Two fingers of a cup gripper swing toward each other, each fixed to one of these gears; both gears are alike and mesh on pivots 30 mm apart, and a 17-tooth pinion of module 1 and 20° drives one of them from 23.5 mm away. From the pivot, a shoulder screw of Ø5 with a 6 mm long shoulder, each finger brings two M3 screws 9.5 mm out and ±4 mm sideways, and two Ø2 spring pins 5.4 mm out and ±5 mm sideways. The fingers must stand parallel when the teeth mesh; torque peaks at 1.8 N m, movement is slow, steam and milk reach the gears, and 400 are made a year.

The centre distances settle the teeth: 30 of module 1 on both gears, which also suits the pinion at (30 + 17) / 2 = 23.5 mm.

Brass C360 hobs and drills easily, does not rust in steam, and runs well on a steel pivot. At 1.8 N m a tooth takes 1.8 / 0.015 = 120 N. Over about 5.4 mm of shared face that bends it with 120 / (5.4 × 1 × 0.36) = 62 MPa, which brass bears.

The gear is 5.9 mm thick, so it keeps 0.1 mm of end play on the 6 mm shoulder. The teeth are thinned by 0.08 mm for backlash.

All finger holes are turned 3°, a quarter of a tooth, from the first tooth. With that offset, two identical gears mesh while their fingers stand parallel, and no left-hand version is needed. The pin holes locate the finger; the M3 threads only clamp it.

The part in build123d (millimetres):

```python
"""Finger gear."""

from collections import namedtuple
from math import acos, cos, degrees, pi, radians, sin, tan
from build123d import *

PITCH = {2: 0.4, 2.5: 0.45, 3: 0.5, 4: 0.7, 6: 1, 8: 1.25, 10: 1, 14: 1, 17: 1}
MODULE = 1
GEAR_TEETH = 30
BACKLASH = 0.08
GEAR_T = 5.9
PIVOT_D = 5
JAW_HOLES = [(9.5, -4), (9.5, 4)]
JAW_PINS = [(5.4, -5), (5.4, 5)]
JAW_PIN_D = 2
UP = Vector(0, 0, 1)
DOWN = Vector(0, 0, -1)
STANDING = (Align.CENTER, Align.CENTER, Align.MIN)


def polar(r, angle, z=0):
    return Vector(r * cos(radians(angle)), r * sin(radians(angle)), z)


Holes = namedtuple("Holes", "spots d depth kind through sink", defaults=("drilled", False, 0))


def spaced(count, first=0):
    return [first + k * 360 / count for k in range(count)]


def point(frame, at):
    return (frame * Pos(Vector(at))).position


def heading(frame, way):
    return point(frame, way) - frame.position


def carried(frame, patterns):
    return [h._replace(spots=[(point(frame, at), heading(frame, way)) for at, way in h.spots]) for h in patterns]


def drill_size(h):
    """Diameter and full depth of the drill that starts a hole."""
    if h.kind == "tapped":
        return round(h.d - PITCH[h.d] + 0.001, 2 if h.d < 3 else 1), h.depth + (3.7 if h.through else 1.6) * PITCH[h.d]
    if h.kind == "reamed":
        return round(h.d - (0.2 if h.d > 3 else 0.1), 1), h.depth + 0.6 + h.through
    return h.d, h.depth + 0.5 * h.through


def drill(patterns):
    for h in patterns:
        with Locations(*[Plane(at, z_dir=way) for at, way in h.spots]):
            Cylinder(h.d / 2, h.depth, align=STANDING, mode=Mode.SUBTRACT)
            if h.kind in ("tapped", "reamed") and not h.through:
                Cylinder(drill_size(h)[0] / 2, drill_size(h)[1], align=STANDING, mode=Mode.SUBTRACT)
            if h.sink:
                Cone(h.sink / 2, 1, h.sink / 2 - 1, align=STANDING, mode=Mode.SUBTRACT)


def half_section(corners):
    """Corners (diameter, z) of a turned shape; a third number chamfers that corner, or rounds it if negative."""
    with BuildSketch() as s:
        Polygon(*[(c[0] / 2, c[1]) for c in corners], align=None)
        for d, z, size in (c for c in corners if len(c) == 3):
            corner = s.vertices().sort_by_distance((d / 2, z, 0))[0]
            chamfer(corner, size) if size > 0 else fillet(corner, -size)
    return Plane.XZ * s.sketch


def turn(corners, frame=Location(), mode=Mode.ADD):
    revolve(frame * half_section(corners), Axis(frame.position, heading(frame, UP)), mode=mode)


def ring(outer, inner, z0, z1, frame=Location(), mode=Mode.ADD):
    turn([(inner, z0), (outer, z0), (outer, z1), (inner, z1)], frame, mode)


def gear_outline(teeth):
    """Involute spur teeth of 20 degrees, the first on +x."""
    pitch = MODULE * teeth / 2
    base, root, tip = pitch * cos(radians(20)), pitch - 1.25 * MODULE, pitch + MODULE

    def half_tooth(r):
        roll = acos(min(base / r, 1))
        return degrees((pi * MODULE / 2 - BACKLASH) / (2 * pitch) + tan(radians(20)) - radians(20) - tan(roll) + roll)

    radii = [max(base, root) + (tip - max(base, root)) * k / 4 for k in range(5)]
    with BuildSketch() as s:
        with BuildLine():
            for a in spaced(teeth):
                for side in (-1, 1):
                    Spline(*[polar(r, a + side * half_tooth(r)) for r in radii])
                    Line(polar(root, a + side * half_tooth(root)), polar(base, a + side * half_tooth(root)))
                ThreePointArc(polar(tip, a - half_tooth(tip)), polar(tip, a), polar(tip, a + half_tooth(tip)))
                ThreePointArc(polar(root, a + half_tooth(root)), polar(root, a + 180 / teeth), polar(root, a + 360 / teeth - half_tooth(root)))
        make_face()
    return s.sketch


def jaw_pin_holes(thickness):
    """Two spring pins (ISO 8750, holes H12) locate and clock the finger on its gear, without play; the screws only clamp."""
    return Holes([(Vector(*at, thickness), DOWN) for at in JAW_PINS], JAW_PIN_D, thickness, through=True)


def finger_gear_holes():
    """A quarter of a tooth off the first tooth, so that two like gears mesh with their fingers parallel."""
    threads = Holes([(Vector(*at, GEAR_T), DOWN) for at in JAW_HOLES], 3, GEAR_T, "tapped", through=True)
    return carried(Rot(0, 0, -90 / GEAR_TEETH), [threads, jaw_pin_holes(GEAR_T)])


with BuildPart() as p:
    extrude(gear_outline(GEAR_TEETH), GEAR_T, UP)
    ring(PIVOT_D, 0, 0, GEAR_T, mode=Mode.SUBTRACT)
    drill(finger_gear_holes())

result = p.part
```
